- Insert behind a vehicle's 1.5 mm steel front: it houses a camera, two sensors and the charging contacts. 150 a year.
- Datum: x from the centre line, z from the floor, depth from the sheet's inner face.
- Fixing: M4 studs on the sheet at x = ±80, z = 100 and x = ±72, z = 150, with 5.5 mm flanges 1 mm high.
- Window: 101.6 x 45.6, 3 thick, at z = 135, flush outside in the sheet's opening of 102 x 46.
- Camera: 90 x 25 x 25 at z = 141, two M3 threads 45 apart in its back.
- Sensors: 39.4 x 15.4, 22 deep, at x = ±97, z = 69, two M3 threads 28 apart in the back.
- A dock's tongue, 100 x 24, enters at z = 76 and meets two copper pads, 44 x 22 x 6, at x = ±28. Their faces lie 34.5 deep, on M6 bolts. Each bolt runs in a brass sleeve, 12 across and 4 long, between the pad and an 18 mm washer. 48 V, 40 A.
- Other units begin 58 deep.

Five units need pockets of different depths, close together, in something that insulates 48 V. Machined from solid, most of the block would be chips, and a mould is hard to justify for 150 a year. Printed in PA12 powder, the whole insert is one piece, with no draft and no supports.

A 3 mm flange lies against the sheet. It has shallow recesses over the studs' flanges, so it sits flat.

The charging recess is 114 x 30 mm, which gives the tongue 7 mm of play a side and 3 above and below. Its floor is 6 mm thick, because the dock pushes there. Each pad is sunk 2 mm into it, so it can't turn and stands 4 mm proud for the dock. Through the 4 mm left behind each pad, a 12.5 mm hole takes the brass sleeve. The sleeve carries the bolt's pull, so the contact stays tight even if the plastic creeps.

The window sits half in a 1.5 mm rebate and half in the sheet. Behind it the bay is 30 mm deep for the 25 mm camera. Screws and 12 mm holes for the plugs go through the pockets' backs. The insert is 44.5 mm deep in all.

CAD program (FreeCAD, mm):

```python
"""Nose."""

import FreeCAD as App
import Part
from FreeCAD import Vector


def both(x, y):
    """A place and its mirror image in x."""
    return [(x, y), (-x, y)]


CLEAR = {3: 3.4, 4: 4.5, 5: 5.5, 6: 6.6, 8: 9, 10: 11, 12: 13.5}
SKIN = 1.5
DIFFUSER_T = 3
WINDOW_W, WINDOW_H, WINDOW_Z = 102, 46, 135
RECESS_W, RECESS_H, RECESS_Z, RECESS_DEEP = 114, 30, 76, 40
DOCK_W, DOCK_H, DOCK_R, DOCK_X, DOCK_Z = 40, 16, 4, 97, 69
DOCK_DEEP, DOCK_SCREWS = 24, 28
NOSE_WALL, NOSE_BAY, NOSE_BACK = 3, 30, 6
NOSE_STUDS = both(80, 100) + both(72, 150)
PAD_X = 28
PAD_W = 44
PAD_H = 22
PAD_SUNK = 2
PAD_SLEEVE = (6.4, 12, NOSE_BACK - PAD_SUNK)
DEPTH_CAMERA_Z = 141
DEPTH_CAMERA_SCREWS = 45


def shifted(points, by):
    return [(x + by[0], y + by[1]) for x, y in points]


def block(at, w, h, depth):
    """A box centred on a place, standing on z = 0."""
    return Part.makeBox(w, h, depth, Vector(at[0] - w / 2, at[1] - h / 2, 0))


def rounded_block(at, w, h, depth, r):
    """A block with its upright edges rounded."""
    box = block(at, w, h, depth)
    return box.makeFillet(r, [e for e in box.Edges if e.BoundBox.ZLength > depth / 2])


def drill(points, d):
    """Cutters for holes through everything."""
    through = RECESS_DEEP + NOSE_BACK + 2
    return [Part.makeCylinder(d / 2, through, Vector(x, y, -1)) for x, y in points]


def sink(points, d, depth):
    """Cutters for flat-bottomed holes, inward from z = 0 at each place."""
    return [Part.makeCylinder(d / 2, depth, Vector(x, y, 0)) for x, y in points]


def make_nose():
    """Behind the front face, with y up from the floor and z inward from the sheet: the camera's bay, the charging recess and two sensor sockets."""
    bay, recess = (WINDOW_W - 6, WINDOW_H - 6), RECESS_DEEP - SKIN
    window_at, recess_at = (0, WINDOW_Z), (0, RECESS_Z)
    docks = both(DOCK_X, DOCK_Z)

    # flange
    nose = rounded_block((0, 84), 2 * DOCK_X + DOCK_W + 14, 54, NOSE_WALL, 4)
    solids = [
        rounded_block(window_at, 164, WINDOW_H + 14, NOSE_WALL, 4),
        block(window_at, WINDOW_W + NOSE_WALL, WINDOW_H + NOSE_WALL, NOSE_BAY + NOSE_WALL),
        block(recess_at, RECESS_W + 2 * NOSE_WALL, RECESS_H + 2 * NOSE_WALL, recess + NOSE_BACK),
    ]
    solids += [block(at, DOCK_W + 2 * NOSE_WALL, DOCK_H + 2 * NOSE_WALL, DOCK_DEEP + NOSE_WALL) for at in docks]
    for solid in solids:
        nose = nose.fuse(solid)
    nose = nose.removeSplitter()

    cutters = [
        block(window_at, *bay, NOSE_BAY),
        block(window_at, WINDOW_W, WINDOW_H, DIFFUSER_T - SKIN),
        block(recess_at, RECESS_W, RECESS_H, recess),
    ]
    cutters += [block(at, PAD_W + 0.5, PAD_H + 0.5, recess + PAD_SUNK) for at in both(PAD_X, RECESS_Z)]
    cutters += [rounded_block(at, DOCK_W, DOCK_H, DOCK_DEEP, DOCK_R) for at in docks]
    cutters += drill(both(PAD_X, RECESS_Z), PAD_SLEEVE[1] + 0.5)
    cutters += drill(NOSE_STUDS, CLEAR[4])
    cutters += sink(NOSE_STUDS, 6, 1.2)  # for the studs' flanges
    cutters += drill(both(DEPTH_CAMERA_SCREWS / 2, DEPTH_CAMERA_Z) + [p for at in docks for p in shifted(both(DOCK_SCREWS / 2, 0), at)], CLEAR[3])
    cutters += drill([(0, DEPTH_CAMERA_Z)] + docks, 12)  # for the plugs
    for cutter in cutters:
        nose = nose.cut(cutter)
    return nose.removeSplitter()


result = make_nose()
Part.show(result)
```
